Needed: 50,000 a year of the forked-in half of a bolt cutter's handle joint. It carries a handle tube, the centre pivot and a small adjusting arm.

From the centre bolt as datum, X toward the grips and Y toward the other handle:

- Centre bolt, shank 6.2 mm, in a fork 7.2 mm wide whose cheeks have a 7 mm radius; 4.5 kN.
- Arm rivet at (35, -24.3), shank 5.38 mm; the arm's fork is 7.2 mm wide, reaches 6.5 mm round the rivet on this part's side, and swings -4 to +5 degrees.
- An M6 screw with a rounded end pushes in +Y at (11, -13.4) with 6.9 kN.
- An M5 locking screw enters in +Y at X = 24.5; its tip reaches Y = -8.3, up to 1 mm further in some settings.
- Tube mouth at (46, -21), leaning 11.6 degrees outward; inside oval 16 (Y) x 10 mm, 42 mm long, two 1.5 mm rear dimples at 14 and 30 mm.
- Closing stop on the radius 1 degree above X, 28 to 44 mm out.

The hand applies 222 N, 168 mm along the tube. Outdoor use.

Two forks straddle this part, so it gets two pads faced to 7 mm, one for the centre bolt and one for the rivet, each with 0.1 mm a side. Round them the thicker frame is cut back to radii of 8 and 7 mm, clear of the cheeks. The bores are 6.3 and 5.5 mm. On the centre bolt 4,500/(6.2 x 7) gives 104 MPa of bearing pressure.

C45, drop forged and toughened to 32 HRC, carries this without alloying. A 13.5 mm frame on a 6.6 mm web takes the bending.

The M6 screw needs a square face to push on, and the forged edge slopes; an 8 mm flat is cut there. The M5 hole runs on to Y = -3.3, so the locking screw never bottoms.

The tube's stub is a parallel oval with two pockets for the dimples, and the stop is milled on its radius. Paint keeps the rain off.

The part in FreeCAD (millimetres):

```python
"""Lower head."""

import math

import FreeCAD as App
import Part
from FreeCAD import Vector

PIVOT_BORE = 6.3
DRAFT, SHOULDER_DRAFT = 7, 4
JAW_T = 7
WEB_T, FRAME_T = 6.6, 13.5
LOWER_EDGE = 1.7
WEB_EDGE = 1.3
ROOT_R = 1.2
LOWER_FRAME = [(-16, -4, 2.5), (3, -13.4, 16), (36, -15.5, 3), (36, -29.5, 3), (49, -32.3, 3), (53, -11.3, 3), (3, -7.4, 14)]
LOWER_WEB = [(-8.3, 8, 7.5), (-8.3, -6.5, 9), (2, -12.6, 10), (30, -13, 2), (30, -29.3, 5), (42, -29.3, 2),
             (45, -11.5, 2), (39.8, -6, 9), (38.7, 1.6, 2.5), (33, 1.3, 8), (23, -2, 25), (9.5, -1, 4), (7, 8, 6.5)]
ARM_RECESS = [(25, -38, 2), (42.8, -38, 2), (42.8, -16.1, 7.5), (25, -15.4, 2)]
EAR_R, LUG_R = 6.5, 4.5  # faced pads that run in the forks
EAR_CLEAR, LUG_CLEAR = 8, 7  # the facing cuts the frame back to these radii
STOP_ANGLE, STOP_FROM, STOP_TO = 1, 28, 44  # the stop faces are radial to the centre bolt
RIVET_AT = (35, -24.3)
RIVET_D = 5.5
LOCK_D = 5
FEED_X = -24
LOCK_X = -10.5
FEED_SEAT_Y, FEED_SEAT_D = 10.9, 8
LOCK_DEPTH = 21
MOUTH, SPLAY = (46, 21), 11.6
TUBE_WALL = 1.5
OVAL_H, OVAL_T, OVAL_L = 19, 13, 42
STUB_L = 48
DIMPLES, DIMPLE_R, DIMPLE_DEPTH = (14, 30), 4.5, 1.5  # the rear wall is punched into two pockets of the stub
ORIGIN, X_AXIS, Y_AXIS, Z_AXIS = Vector(0, 0, 0), Vector(1, 0, 0), Vector(0, 1, 0), Vector(0, 0, 1)


def outline(corners):
    """The arc at each corner, counterclockwise: centre, start, end, radius, angle, and side (-1 for an inside corner)."""
    points = [Vector(x, y, 0) for x, y, radius in corners]
    arcs = []
    for i, (x, y, radius) in enumerate(corners):
        corner = points[i]
        back = (points[i - 1] - corner).normalize()
        ahead = (points[(i + 1) % len(points)] - corner).normalize()
        half = back.getAngle(ahead) / 2
        centre = corner + (back + ahead).normalize() * (radius / math.sin(half))
        start = corner + back * (radius / math.tan(half))
        end = corner + ahead * (radius / math.tan(half))
        side = 1 if ahead.cross(back).z > 0 else -1
        arcs.append((centre, start, end, radius, 180 - math.degrees(2 * half), side))
    return arcs


def pad(corners, thickness, edge):
    """The front half of a forged slab, drafted from the parting plane, its edge rounded."""
    height = thickness / 2
    inset = height * math.tan(math.radians(DRAFT))

    def top(point, centre, radius, side):
        return point + (centre - point) * (side * inset / radius) + Vector(0, 0, height)

    arcs = outline(corners)
    faces = []
    for i, (centre, start, end, radius, angle, side) in enumerate(arcs):
        slope = Part.makeLine(start, top(start, centre, radius, side))
        faces.append(slope.revolve(centre, Vector(0, 0, side), angle))
        next_centre, next_start, _, next_radius, _, next_side = arcs[(i + 1) % len(arcs)]
        next_top = top(next_start, next_centre, next_radius, next_side)
        faces.append(Part.Face(Part.makePolygon([end, next_start, next_top, top(end, centre, radius, side), end])))

    def edges_at(shapes, z):
        return [e for s in shapes for e in s.Edges if all(abs(v.Z - z) < 1e-5 for v in e.Vertexes)]

    caps = [Part.Face(Part.Wire(edges_at(faces, z))) for z in (0, height)]
    slab = Part.Solid(Part.Shell(faces + caps))
    return slab.makeFillet(edge, edges_at([slab], height))


def roots(head):
    """The inside corners where a frame rises from its web."""
    web = [f for f in head.Faces if all(abs(v.Z - WEB_T / 2) < 0.01 for v in f.Vertexes)]
    walls = [e for f in head.Faces if max(v.Z for v in f.Vertexes) > WEB_T / 2 + 0.1 for e in f.Edges]
    return [edge for f in web for edge in f.Edges if any(edge.isSame(wall) for wall in walls)]


def beyond_shoulder():
    """The space beyond the face that the tube butts on."""
    space = Part.makeBox(50, 100, 100, Vector(0, -50, -50))
    space = space.rotated(ORIGIN, Y_AXIS, -SHOULDER_DRAFT).rotated(ORIGIN, Z_AXIS, -SPLAY)
    return space.translated(Vector(MOUTH[0], -MOUTH[1], 0))


def dimples(radius):
    """Balls about the dimples' centres, on +Z here; the finished stub is turned over, which brings them to the rear, -Z."""
    z = OVAL_T / 2 - TUBE_WALL - DIMPLE_DEPTH + DIMPLE_R
    return [Part.makeSphere(radius, Vector(x, 0, z), X_AXIS) for x in DIMPLES]


def stub():
    """It fills the tube's oval without taper; its pockets take the tube's dimples."""
    half_h, half_t = OVAL_H / 2 - TUBE_WALL, OVAL_T / 2 - TUBE_WALL
    profile = Part.makePolygon([
        Vector(-1, 0, 0), Vector(-1, half_h, 0), Vector(OVAL_L, half_h, 0), Vector(STUB_L, 0, 0), Vector(-1, 0, 0),
    ])
    spigot = Part.Face(profile).revolve(ORIGIN, X_AXIS, 360)
    # the round spigot is flattened to the oval
    flatten = App.Matrix()
    flatten.scale(1, 1, half_t / half_h)
    return spigot.transformGeometry(flatten).cut(dimples(DIMPLE_R))


def lower_head_forging():
    head = pad(LOWER_FRAME, FRAME_T, LOWER_EDGE).fuse(pad(LOWER_WEB, WEB_T, WEB_EDGE)).removeSplitter()
    head = head.makeFillet(ROOT_R, roots(head))
    recess = pad(ARM_RECESS, FRAME_T, ROOT_R).mirror(ORIGIN, Z_AXIS).translated(Vector(0, 0, (WEB_T + FRAME_T) / 2))
    head = head.cut(recess).cut(beyond_shoulder()).removeSplitter()
    for centre, radius in ((0, 0), EAR_R), (RIVET_AT, LUG_R):
        top_radius = radius - JAW_T / 2 * math.tan(math.radians(DRAFT))
        head = head.fuse(Part.makeCone(radius, top_radius, JAW_T / 2, Vector(*centre, 0))).removeSplitter()
    head = head.fuse(head.mirror(ORIGIN, Z_AXIS)).removeSplitter()
    spigot = stub().rotated(ORIGIN, Z_AXIS, SPLAY).translated(Vector(*MOUTH, 0)).rotated(ORIGIN, X_AXIS, 180)
    return head.fuse(spigot).removeSplitter()


head = lower_head_forging()

# the stop
stop = Part.makeBox(STOP_TO - STOP_FROM, 3, FRAME_T, Vector(STOP_FROM, 0, -FRAME_T / 2))
head = head.cut(stop.rotated(ORIGIN, Z_AXIS, STOP_ANGLE))

for (x, y), bore, clear in ((0, 0), PIVOT_BORE, EAR_CLEAR), (RIVET_AT, RIVET_D, LUG_CLEAR):
    hole = Part.makeCylinder(bore / 2, 2 * FRAME_T, Vector(x, y, -FRAME_T))
    facing = Part.makeCylinder(clear, FRAME_T, Vector(x, y, JAW_T / 2))
    head = head.cut(hole).cut(facing).cut(facing.mirror(ORIGIN, Z_AXIS))

feed_seat = Part.makeCylinder(
    FEED_SEAT_D / 2, 5, Vector(RIVET_AT[0] + FEED_X, RIVET_AT[1] + FEED_SEAT_Y, 0), Vector(0, -1, 0)
)
lock = Part.makeCylinder(
    LOCK_D / 2, LOCK_DEPTH, Vector(RIVET_AT[0] + LOCK_X, RIVET_AT[1] + LOCK_DEPTH, 0), Vector(0, -1, 0)
)

result = head.cut(feed_seat).cut(lock).removeSplitter()
Part.show(result)
```
